- Two opposite legs of a welded stand for sheet pallets must be held upright and at their distance. This piece joins them.
- Heights are from the shop floor. The legs are steel hollow sections from 150 to 525 mm, with inner faces 1,860 mm apart. Each face is 80 mm wide with 7.5 mm corner radii.
- The feet under the legs can tilt, so they give no help against leaning.
- Worst load: 1,000 N sideways at one leg, at the upper pallet track, 705 mm up. This is a tenth of a laden pallet's weight. Both feet share the push.
- The stand is painted after welding and stands indoors.
- Needed: 200 a year.

With feet that tilt, the joint between leg and tie has to resist the leaning, so depth matters more than area. I use 60 x 80 x 4 mm hollow section in S235, sawn square to 1,860 mm and welded between the legs with its 80 mm side upright. Apart from the saw cuts it needs only one hole.

The tie sits 310 to 390 mm above the floor. At its middle height of 350 mm, the loaded leg brings in 1,000 N x 355 mm + 500 N x 350 mm = 530 N m. The section modulus is about 22,500 mm³, so the stress is 24 MPa.

The 60 mm width stays within the 65 mm flat of the leg's face, so the sawn end meets the leg without a gap at the rounded corners. A 7 mm hole in the underside, at mid-length, vents the closed hollow while it is welded.

The model, in CadQuery:

```python
"""Stand tie."""

import cadquery as cq

VENT = 7
BED_IN = 920
CROSS_Z0 = 310
STAND_OUT = 1000
STAND_Y = (BED_IN + STAND_OUT) / 2


def box_tube(start, end, u0, u1, v0, v1, wall):
    """A hollow section to EN 10210, with corners of 1.5 walls."""
    width, length, height = u1 - u0, end - start, v1 - v0
    outer = cq.Workplane("XY").box(width, length, height).edges("|Y").fillet(1.5 * wall)
    inner = cq.Workplane("XY").box(width - 2 * wall, length, height - 2 * wall).edges("|Y").fillet(0.5 * wall)
    return outer.cut(inner).translate(((u0 + u1) / 2, (start + end) / 2, (v0 + v1) / 2))


STAND_TUBE = STAND_OUT - BED_IN
STAND_LEG_W = STAND_TUBE - 20  # the leg's size along the tie
STAND_LEG_IN = STAND_Y - STAND_LEG_W / 2

tie = box_tube(-STAND_LEG_IN, STAND_LEG_IN, -30, 30, CROSS_Z0, CROSS_Z0 + 80, 4)
vent = cq.Workplane("XY", origin=(0, 0, CROSS_Z0)).circle(VENT / 2).extrude(10)

result = tie.cut(vent)
```
